- Keeps the free end of a spline shaft centred inside the carbon tube that telescopes over it, in a robot's tool drive.
- Tube: 21 mm bore, not to be scored.
- Shaft: 14.5 mm, with an M6 thread in its end. A screw and a 17 mm washer close off the end.
- Behind the piece sits a rubber stop ring, 19 mm outside, which pushes on it when the shaft is fully drawn out.
- Sliding at about 3 m/s, dry; the air in the tube must get past.
- 150 a year.

A ring that slides dry in carbon fibre should be softer than the tube, so it is acetal, turned on the end of the bar and parted off.

It is 20.8 mm across, 0.2 mm under the bore, and 8 mm long. The bore is 0.06 mm smaller than the shaft, so it grips without play, and the washer keeps it from being pushed off by the stop ring.

A plain ring would act as a piston. Three flats, milled 9.2 mm from the axis, which measures 19.6 mm from a flat to the arc opposite, open about 9 mm² each, 27 mm² together. At 3 m/s the 346 mm² bore then sends air past at under 40 m/s. The flats still cover the whole 17 mm washer, and the three arcs left between them do the guiding. Both ends are chamfered so it enters the tube easily.

The model, in build123d:

```python
"""Spline guide."""

from build123d import *

LEAD_IN = 0.5
SPLINE_D = 14.5
GUIDE_D = 20.8
GUIDE_T = 8
GUIDE_FLATS = 18.4
GUIDE_GRIP = 0.06
UP = (Align.CENTER, Align.CENTER, Align.MIN)
DOWN = (Align.CENTER, Align.CENTER, Align.MAX)


def contour(points, plane=Plane.XY, radius=0):
    """A closed outline of straights. A point with a third number is reached by an arc of that radius (positive: clockwise)."""
    with BuildSketch(plane) as sketch:
        with BuildLine():
            for a, b in zip(points, [*points[1:], points[0]]):
                RadiusArc(a[:2], b[:2], b[2]) if len(b) > 2 else Line(a[:2], b[:2])
        make_face()
        if radius:
            fillet(sketch.vertices(), radius)
    face = sketch.sketch.face()
    return face if face.normal_at().dot(plane.z_dir) > 0 else -face


def spin(profile, mode=Mode.ADD):
    """Revolves a half section of (radius, z) about Z."""
    revolve(contour(profile, Plane.XZ), Axis.Z, mode=mode)


def level(z, up=True):
    """A face at that height to drill from; x and y stay the piece's own."""
    return lambda points: [Plane((x, y, z), (1, 0, 0), (0, 0, 1 if up else -1)) for x, y in points]


def sink(places, d, depth, lead_in=0):
    """Flat-bottomed holes that go in against each place's Z."""
    with Locations(*places):
        Cylinder(d / 2, depth, align=DOWN, mode=Mode.SUBTRACT)
        if lead_in:
            Cone(d / 2, d / 2 + lead_in, lead_in, align=DOWN, mode=Mode.SUBTRACT)


GUIDE_BORE = SPLINE_D - GUIDE_GRIP

r = GUIDE_D / 2
with BuildPart() as guide:
    spin([(0, 0), (r - LEAD_IN, 0), (r, LEAD_IN), (r, GUIDE_T - 1), (r - 1, GUIDE_T), (0, GUIDE_T)])
    sink(level(GUIDE_T)([(0, 0)]), GUIDE_BORE, GUIDE_T)
    with PolarLocations(GUIDE_FLATS / 2 + 2, 3):
        Box(4, GUIDE_D, GUIDE_T, align=UP, mode=Mode.SUBTRACT)

result = guide.part
```
